Four supports hold a drone's thin plastic canopy at a fixed height, so that the foam seal round its rim is squeezed by the right amount and no more. Each stands on a 1.5 mm plate and carries the canopy's 1.6 mm skin, with 26.7 mm between the two faces and 3.4 mm holes in line in both; a 0.5 mm sealing washer lies on the skin, whose flat underside is 11 mm across, and the nearest opening in the plate begins 6 mm from the axis. The canopy comes off for service, the supports carry only its weight and the pull of the fastenings, and 400 are needed a year for outdoor use.

Length is what matters here: it sets the seal's squeeze and gives the canopy screw a hard stop. The post is therefore a plain turned rod, faced to 26.7 mm.

It is 6 mm bright bar in 6061-T6. That leaves 1.5 mm of wall round an M3 thread, and the end sits well inside the 11 mm flat and clear of the opening in the plate. The loads do not ask for a stronger alloy.

Both ends are tapped M3, 7.5 mm deep in holes drilled 9 mm, so 8.7 mm of solid bar remains between them. The same M3 × 8 screw then serves at both ends. From below it passes 1.5 mm of plate and engages 6.5 mm; from above it passes washer and skin and engages 5.9 mm. Neither bottoms. The lower screw is set in thread lock and the upper one has only a nylon patch: the post is round and has no flats to hold it by, and without the lock, undoing the canopy could unscrew the post from the plate instead. A 0.3 mm chamfer breaks the end edges.

The model, in build123d:

```python
"""Canopy post."""

from build123d import *

ARM_Z = 428
PITCH = {3: 0.5, 4: 0.7, 5: 0.8}
BLIND = {3: (7.5, 9), 4: (10, 12), 5: (12, 14.5)}  # blind holes: tapped and drilled depth
PLATE_T, DECK_GAP = 1.5, 42
UPPER_UNDER = ARM_Z + DECK_GAP / 2
UPPER_TOP = UPPER_UNDER + PLATE_T
POST_D = 6
CANOPY_T = 1.6
GASKET_T = 4
GASKET_SQUEEZE = 1.3
RIM_Z = UPPER_TOP + GASKET_T - GASKET_SQUEEZE
SEAT_H = 24 + CANOPY_T
UP = (Align.CENTER, Align.CENTER, Align.MIN)
DOWN = (Align.CENTER, Align.CENTER, Align.MAX)
SEAT_Z = RIM_Z + SEAT_H


def drilled(points, d, z, depth):
    """Holes along z in the part that is being built: from z down, or up for a negative depth."""
    with Locations(*[(x, y, z) for x, y in points]):
        Cylinder(d / 2, abs(depth), align=DOWN if depth > 0 else UP, mode=Mode.SUBTRACT)


def tapped(points, z, way=1, d=3):
    """Blind tapped holes: way 1 from above, -1 from below."""
    for size, depth in zip((d, d - PITCH[d]), BLIND[d]):
        drilled(points, size, z, way * depth)


length = SEAT_Z - CANOPY_T - UPPER_TOP

with BuildPart() as rod:
    Cylinder(POST_D / 2, length, align=UP)
    chamfer(rod.edges().filter_by(GeomType.CIRCLE), 0.3)
    tapped([(0, 0)], length)
    tapped([(0, 0)], 0, -1)

result = rod.part
```
